Skin must not rest on the hard cover of a prosthetic socket. This lining goes between them.
- Datum: the socket's end face, distances toward the elbow; angles from the back of the hand toward the thumb.
- Cover's bore: a cone, radius 22.4 mm at 47 mm and 42 mm at 247 mm, its axis 0.7 and 16.7 mm palmward there. The cover reaches back to about 193 mm, and spans about -30° to 109° over most of its length.
- Stump: begins at 132 mm; 4 mm is left between skin and bore.
- Muscle sensor: 37 × 17 mm, centred at 168 mm, 35°, long side along the arm. It must touch the skin and lift out for repair with its 1.5 mm cable, which leaves toward the hand.
- Pressure: a strap pushes the cover on with up to 60 N.
- Sweat and daily wear. 50 a year, each to its own wearer.

A cone unrolls flat, so this can be plain 4 mm foam sheet, laser-cut and glued in. The foam must be closed-cell, such as polyethylene, as open cells would soak up sweat. A moulded liner would need a tool for each wearer.

The lining starts at 124 mm, just ahead of the stump's end, so that end doesn't meet bare nylon. At the elbow it runs about 6 to 11 mm past the cover's edge and keeps that edge off the arm. Over roughly 75 by 55 mm of projected area the strap's 60 N becomes about 15 kPa.

The sensor sits in a window 39 mm long, 1 mm clear at each end. The window's long sides lean inward to stay close to the sensor where the foam curves. From the window an open slit, 2.4 mm wide, runs to the front edge. The 1.5 mm cable lies in it and lifts out with the sensor, so the glued foam stays in place during a repair.

CAD program (build123d, mm):

```python
"""Flap padding: the lining of the cover, which is called the flap here.

Y = 0 is the socket's end face and Y grows toward the fingers, so the brief's distances are -Y. X points to the back of the hand, Z to the thumb side.
"""

import functools
import math
from build123d import *

SOCKET_ROWS = [(0, 0.7, 25.8), (-31, -0.9, 27.4), (-62, -2.7, 28.2), (-93, -4.8, 30.4), (-124, -7.3, 32.9), (-155, -9, 35.7),
               (-186, -10.1, 38.7), (-217, -10.4, 40.3), (-248, -10.4, 41.3), (-279, -10.4, 42.2)]
PADDING = 4
PAD_GLUE = 0.05
MAIN_BORE = ((-47, -2.4, 23.8), (-247, -13, 38.6))
FLAP_BORE = ((-47, -0.7, 22.4), (-247, -16.7, 42))
FLAP_PAD_TRIM = [(-124, 30), (-124, 55), (-124.5, 76), (-128, 92), (-137, 102), (-153, 106), (-170, 106), (-181, 103), (-189, 95), (-196, 86),
                 (-201, 73), (-202, 54), (-201, 34), (-196, 13), (-195, -5), (-187, -20), (-170, -26), (-148, -28), (-131, -26), (-125, -15), (-124, 5)]
PIVOT_ANGLE = 106
CABLE_SLOT = 2.4
SENSOR_Y, SENSOR_ANGLES, FLAP_SENSOR_ANGLE, MAIN_SINK, FLAP_SINK = -168, (206, 249), 35, 1.1, 0.5  # sunk in the bores, so that they lie level with the padding
SENSOR = (37, 17, 5.1)
CUT = Mode.SUBTRACT


def block(x0, x1, y0, y1, z0, z1):
    return Solid.make_box(x1 - x0, y1 - y0, z1 - z0, Plane((x0, y0, z0)))


def radial(angle):
    """The way out from the arm's axis."""
    return Vector(math.cos(math.radians(angle)), 0, math.sin(math.radians(angle)))


def socket_row(y):
    """The socket's middle and radius at y."""
    a, b = next((a, b) for a, b in zip(SOCKET_ROWS, SOCKET_ROWS[1:]) if y >= b[0])
    t = (y - a[0]) / (b[0] - a[0])
    return Vector(a[1] + t * (b[1] - a[1]), y, 0), a[2] + t * (b[2] - a[2])


def socket_point(y, angle, out=0):
    middle, radius = socket_row(y)
    return middle + radial(angle) * (radius + out)


@functools.cache
def cone_of(bore):
    """The bore's apex, with Z along its axis toward the elbow, and its taper in radians."""
    (y0, x0, r0), (y1, x1, r1) = bore
    run = Vector(x1 - x0, y1 - y0)
    return Plane(Vector(x0, y0) - run * (r0 / (r1 - r0)), Vector(0, 0, 1).cross(run), run), math.atan2(r1 - r0, run.length)


def bore_face(bore, y, angle, inward=0):
    """Tangent to the bore, square under that place of the outside: X toward the hand, Z toward the skin."""
    apex, taper = cone_of(bore)
    at = apex.to_local_coords(socket_point(y, angle))
    line = Plane(apex.location * Rot(0, 0, math.degrees(math.atan2(at.Y, at.X))) * Rot(0, math.degrees(taper), 0))
    return Plane(line.from_local_coords((-inward, 0, at.Z * math.cos(taper) + math.hypot(at.X, at.Y) * math.sin(taper))), -line.z_dir, -line.x_dir)


def bore_room(bore, inset=0):
    """Its seam lies on the side where the shell is open."""
    apex, taper = cone_of(bore)
    start, end = (apex.to_local_coords(socket_row(y)[0]).Z for y in (-35, -260))
    radii = [z * math.tan(taper) - inset / math.cos(taper) for z in (start, end)]
    return apex.location * Rot(0, 0, PIVOT_ANGLE + (90 if bore == FLAP_BORE else -70)) * Solid.make_cone(*radii, end - start, Plane.XY.offset(start))


def trimmed(wall, trim, keep, place=socket_point):
    """The wall, cut square to its face along a trim line; the side that holds the point keep stays."""
    runs = [0]
    for a, b in zip(trim, trim[1:] + trim[:1]):
        runs.append(runs[-1] + (socket_point(*b) - socket_point(*a)).length)
    rails = []
    for out in (-13, 4):
        points = [place(y, angle, out) for y, angle in trim]
        rail = Edge.make_spline(points, periodic=True, parameters=runs)
        knots = [0, *(rail.param_at_point(point) for point in points[4::4]), 1]
        rails.append([rail.trim(a, b) for a, b in zip(knots, knots[1:])])
    knife = Shell([Face.make_surface_from_curves(*pair) for pair in zip(*rails)])
    return next(part for part in wall.split(knife, keep=Keep.ALL) if part.is_inside(keep))


def sensor_window():
    """Close round the sensor. Its sides are square to the padding, and so lean toward the socket's axis."""
    with BuildPart() as window:
        for z, play in ((-1, 4.8), (7, 0.2)):
            with BuildSketch(Plane.XY.offset(z)):
                RectangleRounded(SENSOR[0] + 2, SENSOR[1] + play, 2.5)
        loft()
    return window.part


SENSORS = [*(bore_face(MAIN_BORE, SENSOR_Y, angle, -MAIN_SINK).location for angle in SENSOR_ANGLES), bore_face(FLAP_BORE, SENSOR_Y, FLAP_SENSOR_ANGLE, -FLAP_SINK).location]


def padding(bore, trim, middle, sensors):
    """Sheet foam, laid into a bore. Each sensor has a window, and its cable a slit from there to the front edge."""
    def place(y, angle, out):
        return bore_face(bore, y, angle, -out).origin
    with BuildPart() as sheet:
        add(bore_room(bore, PAD_GLUE))
        add(bore_room(bore, PAD_GLUE + PADDING), mode=CUT)
        add(trimmed(sheet.part.solid(), trim, place(SENSOR_Y, middle, -PADDING / 2), place), mode=Mode.REPLACE)
        add([seat * cut for seat in sensors for cut in (sensor_window(), block(0, 60, -CABLE_SLOT / 2, CABLE_SLOT / 2, -3, 9))], mode=CUT)
    return sheet.part


@functools.cache
def make_flap_padding():
    return padding(FLAP_BORE, FLAP_PAD_TRIM, 20, SENSORS[2:])


result = make_flap_padding()
```
